Four planets of a gearbox drive this part, and it drives a pulley. Distances are from the gearbox's mounting face, positive towards the pulley.
- Planets turn on four 8 mm pins on a 38.4 mm circle. Each pin carries 1,040 N at peak, at −23.7. The pins' thrust washers seat at −18.
- Bearings: 25 × 47 × 8 mm at −9.5 to −1.5, and 17 × 40 × 12 mm at 0 to 12. Their outer rings are fixed; their inner rings must be drawn together by 350 N, about 0.08 mm each, and stay so.
- Pulley: 16 mm bore, key 5 × 5 × 30 with its middle at 36, 18 mm over the key; shaft end at 52 with an M5 thread.
- Peak torque 80 N m, with 500 N sideways at 36.
- Room behind the bearings: 59 mm diameter.
- 5,000 a year.

One piece does both jobs: a 54 mm disc holds the pins and the shaft grows out of it, so no joint has to carry 80 N m. It is forged in 42CrMo4, because a 54 mm bar 70 mm long would lose about four fifths of its weight as chips.

The disc is 8 mm thick. The pins are pressed in, and at peak they load the mouths of their holes with about 150 MPa.

A 29 mm shoulder holds the larger bearing. Ahead of the smaller one, a circlip groove leaves room for a 0.5 mm shim, picked to keep the preload. The 25 and 17 mm journals meet in a 1.2 mm radius and are ground between centres.

The keyway is 3 mm deep. Taking the shaft there as a 13 mm round, 80 N m gives 185 MPa in shear, which the tempered steel carries. The keyway is 0.02 mm narrower than the key, to hold it.

The model, in OpenSCAD:

```openscad
// Output shaft. The origin is level with the rear of the larger bearing's outer ring,
// at -9.5 from the gearbox's mounting face; z points to the pulley.

$fn = 96;
eps = 0.01;

BOSS_H = 12;
SEAM = 0.3;
EDGE = 0.6;
PRESS = 0.02;  // interference of press fits
PIN_PRESS = 0.025;  // and of the planet pins
JOURNAL_FIT = 0.005;
SCREW_CORE = 4.2;
MODULE = 0.8;
RING_TEETH = 72;
SUN_TEETH = 24;
PLANETS = 4;
PLANET_TEETH = (RING_TEETH - SUN_TEETH) / 2;
ORBIT = MODULE * (SUN_TEETH + PLANET_TEETH) / 2;
PIN_D = 8;
PIN_LEAD = 0.2;
CARRIER_D = 54;
CARRIER_T = 8;
SHAFT_D = 16;
SHAFT_END = 52;
TIP_CHAMFER = 0.8;
KEY_W = 5;
KEY_L = 30;
KEY_DEPTH = 3;
KEY_BACK = 1;
KEY_RUN = 2;
END_THREAD = 5;
END_TAP = 12.5;  // depth
END_DRILL = 17;  // depth
// centre hole DIN 332 A2 in the carrier
CENTRE_D = 2;
CENTRE_SINK = 4.25;
CENTRE_L = 4.5;
OUT_BORE = 17;
OUT_W = 12;
BACK_BORE = 25;
BACK_W = 8;
LEDGE_T = 1.5;
SHOULDER_D = 29;
SHOULDER_H = 0.5;
STEP_R = 1.2;
RELIEF = 0.4;  // grinding reliefs lie so far under a journal's diameter
DRAW = 0.08;
SHIM_T = 0.5;
OUT_CLIP_GROOVE = 16.2;
OUT_CLIP_SLOT = 1.1;
OUT_CLIP_THICK = 1;
Z_SHIM = BOSS_H - DRAW;
Z_BACK = BOSS_H - OUT_W - LEDGE_T - BACK_W;
SHAFT_TIP = SHAFT_END - Z_BACK;
SHAFT_GROOVE = Z_SHIM - Z_BACK + SHIM_T + OUT_CLIP_THICK - OUT_CLIP_SLOT;
JOURNAL_L = SHAFT_GROOVE + OUT_CLIP_SLOT + 1.5;
KEY_Z = SHAFT_TIP - KEY_BACK - KEY_L / 2;

disc = CARRIER_D / 2;
shaft = SHAFT_D / 2;
back = -SHOULDER_H - CARRIER_T;
big = (BACK_BORE + JOURNAL_FIT) / 2;
journal = (OUT_BORE + JOURNAL_FIT) / 2;
hole = (PIN_D - PIN_PRESS) / 2;

module planet_pins() {
    for (i = [0 : PLANETS - 1])
        rotate([0, 0, i * 360 / PLANETS]) translate([ORBIT, 0, 0]) children();
}

// Half section of a sleeve.
module sleeve(bore, outside, z, length) {
    translate([bore / 2, z]) square([(outside - bore) / 2, length]);
}

// Goes down from z = 0.
module countersunk_hole(radius, sink_radius, depth, angle) {
    sink = (sink_radius - radius) / tan(angle / 2);
    rotate_extrude()
        polygon([[0, -depth], [radius, -depth], [radius, -sink],
                 [sink_radius, 0], [sink_radius, eps], [0, eps]]);
}

module section() {
    difference() {
        polygon(concat(
            [[0, back], [disc - EDGE, back], [disc, back + EDGE],
             [disc, -SHOULDER_H - EDGE], [disc - EDGE, -SHOULDER_H],
             [SHOULDER_D / 2, -SHOULDER_H], [SHOULDER_D / 2, DRAW],
             [big, DRAW], [big, BACK_W - SEAM], [big - SEAM, BACK_W]],
            [for (a = [270 : -7.5 : 180])
                [journal + STEP_R + STEP_R * cos(a), BACK_W + STEP_R + STEP_R * sin(a)]],
            [[journal, JOURNAL_L - SEAM], [shaft, JOURNAL_L + SEAM],
             [shaft, SHAFT_TIP - TIP_CHAMFER], [shaft - TIP_CHAMFER, SHAFT_TIP],
             [0, SHAFT_TIP]]));
        sleeve(OUT_CLIP_GROOVE, SHOULDER_D, SHAFT_GROOVE, OUT_CLIP_SLOT);
        sleeve(BACK_BORE - RELIEF, SHOULDER_D, DRAW, OUT_CLIP_SLOT);
    }
}

// the keyway's round end breaks through the tip
module keyway() {
    width = KEY_W - PRESS;
    translate([shaft - KEY_DEPTH, 0, KEY_Z + KEY_RUN / 2])
        rotate([90, 0, 90])
            linear_extrude(KEY_DEPTH + eps)
                hull()
                    for (side = [-1, 1])
                        translate([0, side * (KEY_L + KEY_RUN - width) / 2])
                            circle(d = width);
}

// the pins' disc and the shaft are one forging
difference() {
    rotate_extrude() section();
    keyway();
    translate([0, 0, SHAFT_TIP]) {
        countersunk_hole(END_THREAD / 2, END_THREAD / 2 + SEAM, END_TAP, 60);
        translate([0, 0, -END_DRILL]) cylinder(h = END_DRILL + eps, d = SCREW_CORE);
    }
    translate([0, 0, back]) rotate([180, 0, 0]) {
        countersunk_hole(CENTRE_D / 2, CENTRE_SINK / 2, CENTRE_L, 60);
        planet_pins() countersunk_hole(hole, hole + PIN_LEAD, -back, 90);
    }
}
```
